This pulley sits on the motor that drives a vacuum robot's floor roller through a toothed belt.

Distances run along the shaft from the motor's mounting face.
- Shaft: 2.3 mm across, knurled, ending at 17 mm.
- Belt: round teeth, 2 mm pitch, 6 mm wide, running from 11 to 17 mm. It drives a 40-tooth pulley at 2.5 to 1.
- The large pulley has a flange on the motor's side of the belt only.
- Centre distance is fixed at 25.8 mm, with no tensioner, in air that may be damp.
- Motor screw heads reach 4.1 mm; the cover's inner face is at 18.5 mm.
- 9,500 rpm; 8 mN m running, 19 mN m at the driver's limit.
- It has to go on in one push, to the right depth, without a gauge.
- 60,000 a year.

With fixed centres, a pulley that swells would tighten the belt. Acetal takes up little water and wears well against a belt, and it moulds the teeth to size.

The ratio asks for 16 teeth, which makes the pulley 9.7 mm across. At 19 mN m the belt pulls with 19 / 5.09 = 3.7 N, shared by about six teeth.

The bore is blind. The pulley is pressed on until the shaft meets the floor at 17 mm, which sets the depth. The hole is 0.03 mm undersize over the last 6 mm, right under the belt. Toward the motor it widens with the draft and ends in a chamfer, so it starts easily. A slim sleeve carries the bore back to 6 mm, clear of the screw heads.

One flange, 12.5 mm across, stands at the outer edge of the belt. The large pulley's flange guards the other edge. The pulley ends at 18 mm, half a millimetre from the cover. The mould parts at the flange.

The model, in CadQuery:

```python
"""Motor pulley. Pressed on until the shaft meets the floor of its bore."""

import math
import cadquery as cq

DRAFT = 0.6
PIN_TIGHT = -0.03
LEAD = 0.3
PULLEYS = (16, 40)
BELT_PITCH = 2
MOTORS = {"wheel": (24.4, 30.8, 2, 8, 6.4, 8.5, 2.5), "brush": (24.4, 18.4, 2, 8, 6, 8.5, 2),
          "roller": (27.7, 37.8, 2.3, 17, 10, 8, 2.5), "fan": (27.7, 37.8, 2.3, 12, 10, 8, 2.5)}


def lean(angle):
    return math.tan(math.radians(angle))


def pulley_r(teeth):
    return teeth * BELT_PITCH / (2 * math.pi) - 0.254


def pulley(teeth, z0, z1):
    """Teeth for a round-tooth belt of 2 mm pitch."""
    r = pulley_r(teeth)
    grooves = (
        cq.Workplane("XY", origin=(0, 0, z0))
        .polarArray(r - 0.16, 0, 360, teeth)
        .circle(1.2 / 2)
        .extrude(z1 - z0)
    )
    return cq.Workplane("XY", origin=(0, 0, z0)).circle(r).extrude(z1 - z0).cut(grooves)


BELT_Z = (11, 17)
PULLEY_FLANGE_Z = BELT_Z[1] + 0.2

d, length = MOTORS["roller"][2] + PIN_TIGHT, MOTORS["roller"][3]
z_tip, z_root = 6, BELT_Z[0] - 0.4

flange = cq.Workplane("XY", origin=(0, 0, PULLEY_FLANGE_Z)).circle(12.5 / 2).extrude(0.8)

# The drafted hub below the teeth
hub = (
    cq.Workplane("XZ")
    .polyline([
        (0, z_tip),
        (6.2 / 2 - (z_root - z_tip) * lean(1.5), z_tip),
        (6.2 / 2, z_root),
        (0, z_root),
    ])
    .close()
    .revolve(360, (0, 0), (0, 1))
)

# The bore is true over its land, widens by the draft to its mouth, and has a lead-in there
lead_r = (d + 0.1) / 2
bore = (
    cq.Workplane("XZ")
    .polyline([
        (0, z_tip),
        (lead_r + LEAD, z_tip),
        (lead_r, z_tip + LEAD),
        (d / 2 + (BELT_Z[0] - z_tip - LEAD) * lean(DRAFT), z_tip + LEAD),
        (d / 2, BELT_Z[0]),
        (d / 2, length),
        (0, length),
    ])
    .close()
    .revolve(360, (0, 0), (0, 1))
)

result = pulley(PULLEYS[0], z_root, PULLEY_FLANGE_Z).union(flange).union(hub).cut(bore)
```
